The rudder of a radio sailing boat turns on an upright shaft in a greased brass tube of 3.1 mm bore and 30 mm length. Taking the tube's top as zero, a tiller hub 8 mm high with a 3.1 mm bore sits at +0.2 mm and grips the shaft with an M3 set screw at +4.2, while the blade, about 5 mm thick at its root, hangs from -30.2 mm. At 1.5 m/s the water pushes the blade sideways with 6 N, 58 mm below the tube, and twists it with 40 N mm; the shaft lives in fresh and salt water, must let the blade be keyed to it, and 60 are needed a year.

Bending where the shaft leaves the tube governs: 6 x 58 = 350 N mm on a 3 mm round is 350 / 2.65 = 132 MPa. Stainless 316 carries that even when soft, and stands salt water. Bright 3 mm rod runs in the 3.1 mm bore as bought, so I only saw it to length.

The length is 72 mm: flush with the top of the hub, through the tube, and 33.6 mm down into the blade for a long glue joint.

Two flats, 0.4 mm deep, are milled on the same side in one set-up. The upper one runs from 1.5 to 6.5 mm below the top, centred on the set screw. The round left above it catches on the screw's tip, so the rudder can't drop out if the screw loosens a little. The lower flat covers the last 18 mm and keys the blade, so the twist doesn't rest on glue alone.

The part in FreeCAD (millimetres):

```python
"""Rudder stock, upright. Its top is at z = 0, which is 8.2 mm above the top of the brass tube."""

import FreeCAD as App
import Part
from FreeCAD import Vector

STOCK_D = 3
STOCK_L = 72
STOCK_FLAT = 0.4
STOCK_FLATS = ((1.5, 6.5), (54, STOCK_L))  # from its top

part = Part.makeCylinder(STOCK_D / 2, STOCK_L, Vector(0, 0, -STOCK_L))
for start, end in STOCK_FLATS:
    corner = Vector(STOCK_FLAT - STOCK_D / 2 - STOCK_D, -STOCK_D / 2, -end)
    part = part.cut(Part.makeBox(STOCK_D, STOCK_D, end - start, corner))

result = part
Part.show(result)
```
